Under the 3 mm plywood floor of a tipping load body, a lift pushes upwards through a roller of 10 mm diameter and 13.2 mm length. This part guides the roller. Measured from the body's rear edge, the roller's centre moves from 298 mm when level to 234 mm at full tip, always 17 mm below the floor's underside. It pushes up with 200 N, or 460 N with the load at the front. At full tip it must also hold the body down with 150 N. Over the last 5 degrees of lowering the lift must not pull the body down, so the roller needs about 20 mm of free drop there. Links pass 6.8 mm from the middle plane on both sides; there are 67 mm of height under the floor. Wet sand, five a year.

Pushing up and holding down with one roller calls for a closed slot. I print it solid in PETG, lying on its side, so that both running faces stand upright and the layers follow the forces.

The rail is 13 mm wide, a little less than the roller, which keeps the links off its flanks. The slot is 10.3 mm high, and 12 mm of material above it passes the push into the floor. At the level end its lower side slopes away into a pocket 20 mm deep. The lift can run on down there while the body settles by its own weight.

At full tip the roller hangs on the lower lip, about 10 mm from the slot's closed end. The lip is 12.6 mm thick at that end: 150 × 10 / (13 × 12.6² / 6) = 4.4 MPa. Towards the rear the underside rises, as no pocket needs the depth.

Four screws come down through the floor into 2.8 mm pilot holes, two at each solid end.

CAD program (CadQuery, mm):

```python
"""Lift rail. The roller is captive in its slot, so the body can't fall over backwards. Near level the slot opens into a pocket:
the body closes its last five degrees by its own weight, and the lift can't pull it down on a finger.
y runs forward from the body's rear edge and z up; z = 0 lies 49 mm below the floor's underside."""

import cadquery as cq

RUN = 0.3  # play of the roller in its slot
EDGE = 0.3  # lead-in chamfer
PILOT_D, PILOT_DEPTH = 2.8, 16  # for 3.5 mm wood screws
FLOOR_Z = 49
RAIL_HALF, RAIL_START, RAIL_END, RAIL_TAIL_Z, RAIL_Z = 6.5, 198, 336, 20, 0
RAIL_SLOT_Z, RAIL_SLOT, RAIL_SCREW_Y = 32, (229, 302), (205, 218, 316, 329)
POCKET_Y, POCKET_DEPTH = (286, 296), 20  # where the slot's lower side starts to fall and ends, and how far
ROLLER_D = 10


z, radius = RAIL_SLOT_Z - RUN / 2, (ROLLER_D + RUN) / 2
side = (
    cq.Workplane("YZ")
    .polyline([(RAIL_START, FLOOR_Z), (RAIL_START, RAIL_TAIL_Z), (POCKET_Y[0], RAIL_Z), (RAIL_END, RAIL_Z), (RAIL_END, FLOOR_Z)])
    .close()
    .extrude(RAIL_HALF, both=True)
    .edges("|X").edges("not >Z")
    .fillet(5)
)
slot = (
    cq.Workplane("YZ")
    .pushPoints([(sum(RAIL_SLOT) / 2, z)])
    .slot2D(RAIL_SLOT[1] - RAIL_SLOT[0] + 2 * radius, 2 * radius)
    .extrude(RAIL_HALF, both=True)
)
pocket = (
    cq.Workplane("YZ")
    .polyline([(POCKET_Y[0], z), (POCKET_Y[1], z - POCKET_DEPTH), (RAIL_SLOT[1], z - POCKET_DEPTH), (RAIL_SLOT[1], z)])
    .close()
    .offset2D(radius)
    .extrude(RAIL_HALF, both=True)
)

result = (
    side.cut(slot)
    .cut(pocket)
    .copyWorkplane(cq.Workplane("XY", origin=(0, 0, FLOOR_Z)))
    .pushPoints([(0, y) for y in RAIL_SCREW_Y])
    .cskHole(PILOT_D, PILOT_D + 2 * EDGE, 90, PILOT_DEPTH)
)
```
